- Guides the left side of a deck carriage over its 559 mm stroke.
- Datum: front face of a 40 mm wide steel strip on the housing's back, at the strip's edge nearest the middle.
- Load roller: ball bearing 44.45 x 12.7 mm. It runs between the strip and this part, 24.3 to 37 mm outwards of the datum, with at most 1 mm of play. It presses forwards with 1,550 N, in a rare overload 2,200 N.
- Guide roller: a like bearing, 35 to 48 mm in front of the strip. It runs on this part's side towards the middle, in line with the datum.
- Screw heads on the load rollers come to within 11 mm of that plane. A carriage plate passes 43 mm outwards, another 54 mm in front.
- It stands on a rail; a bar crosses 739.5 mm above.
- About 100,000 strokes, indoors. Stock prices only; 600 a year.

Two running faces at right angles suggest a rolled angle: 50 x 40 x 5 in S355, sawn to 738 mm, 1.5 mm short of the bar above.

The 50 mm leg stands forward from the strip, with its toe welded there, and its inner side guides the second roller. The 40 mm flange turns outwards in front of the load roller. Between flange and strip 45 mm remain, so the bearing has 0.55 mm of play. A gauge holds that gap during welding. Rolled legs may be 1 mm long or short: the weld bridges a short toe, but a long one would leave 1.55 mm of play and is first ground back until the gauge fits tightly. The 5 mm leg clears the screw heads by 6 mm, and the flange clears the carriage plate by 3 mm.

Bending at the flange's root, taken as half the roller's force per millimetre, gives 6 × 1,100 / 5² = 264 MPa in the overload.

Contact stress is then 0.418 × √(2,200 × 206,000 / (12.7 × 22.2)) = 530 MPa. Unhardened S355 should bear that, but wear has to be tested. Hardened rail would exceed the price.

CAD program (OpenSCAD, mm):

```openscad
// Left track. Origin: foot of the heel, 50 mm in front of the brief's datum; -X points outwards, +Y to the strip.

$fn = 96;

BASE_Z = 131;
RAIL_T = 6;
LEDGE_Z = BASE_Z + RAIL_T;
TRACK_LEG = 50;
TRACK_W = 40;
TRACK_T = 5;
TRACK_Z = LEDGE_Z + RAIL_T;
UPPER_D = 20;
UPPER_Z = 892.5;
SEAT_Z = UPPER_Z - UPPER_D / 2;
TRACK_TOP = SEAT_Z - 1.5;  // under the rear upper bar
side = -1;

linear_extrude(height = TRACK_TOP - TRACK_Z)
    polygon([
        [0, 0],
        [side * TRACK_W, 0],
        [side * TRACK_W, TRACK_T],
        [side * TRACK_T, TRACK_T],
        [side * TRACK_T, TRACK_LEG],
        [0, TRACK_LEG],
    ]);
```
